When a breaker opens on a fault, its arc is driven into a stack of thirteen plates and cut into short arcs. You are designing the plate; we use 19,500,000 a year.

The plates stand at 1.5 mm pitch between two insulating cheeks, 12 mm apart and 1.2 thick, and must hold the stack together. At least 0.6 mm of air must remain between plates. Length available is 18.2 mm; the arc arrives at one end, near the middle of the width.

Each cheek has two slots a plate, 0.9 x 2.5 mm. From the middle of the length, toward the arc counted positive, they lie at -6 and +2 in one cheek and at +6 and -2 in the other. For every second plate the two cheeks change roles. The case leaves 15.0 mm across everything.

The plate has to attract the arc as well as cut it, so it is steel: the arc's own field pulls it toward iron. A V-shaped notch, 7.2 mm wide at the mouth, 1.6 at the bottom and 8 deep, draws it from the middle of the end into the plate.

At 0.8 mm thickness the air gap is 0.7. The body is 18 x 12 mm and fills the space between the cheeks.

Two tabs on each side, 2.4 mm wide, pass through the cheeks. Their ends are spread to 3.0 mm, wider than the slots, and so lock the stack without further pieces. The heads stand 0.25 mm proud, which makes 14.9 mm overall.

The tabs of one side lie opposite in sense to those of the other. Turned over, the same plate therefore fits the alternate slots, and one blanking die makes all thirteen. The plates are tumbled and copper plated against rust.

The part in CadQuery (millimetres):

```python
"""Splitter plate."""

import cadquery as cq

SPLITTER_T = 0.8
SPLITTER_L = 18
SPLITTER_W = 12
CHEEK_SIZE = (21.2, SPLITTER_L, 1.2)
TAB_L = 2.4
TAB_Y = (-6, 2)
TAB_HEAD = (3, 0.25)

staked = True

x, y = SPLITTER_L / 2, SPLITTER_W / 2
(head_l, head_h), grip = TAB_HEAD, CHEEK_SIZE[2]
base = cq.Workplane("XY", origin=(0, 0, -SPLITTER_T / 2))

plate = (
    base.polyline([(-x, -y), (x, -y), (x, -3.6), (1, -0.8), (1, 0.8), (x, 3.6), (x, y), (-x, y)])
    .close()
    .extrude(SPLITTER_T)
    .edges("|Z")
    .fillet(0.5)
)

tab_h = grip if staked else grip + head_h * head_l / TAB_L
tabs = (
    base.pushPoints([(side * at, side * y) for at in TAB_Y for side in (1, -1)])
    .rect(TAB_L, 2 * tab_h)
    .extrude(SPLITTER_T)
)
plate = plate.union(tabs)

if staked:
    head_y = y + grip + head_h / 2
    heads = (
        base.pushPoints([(side * at, side * head_y) for at in TAB_Y for side in (1, -1)])
        .rect(head_l, head_h)
        .extrude(SPLITTER_T)
    )
    plate = plate.union(heads)

result = plate
```
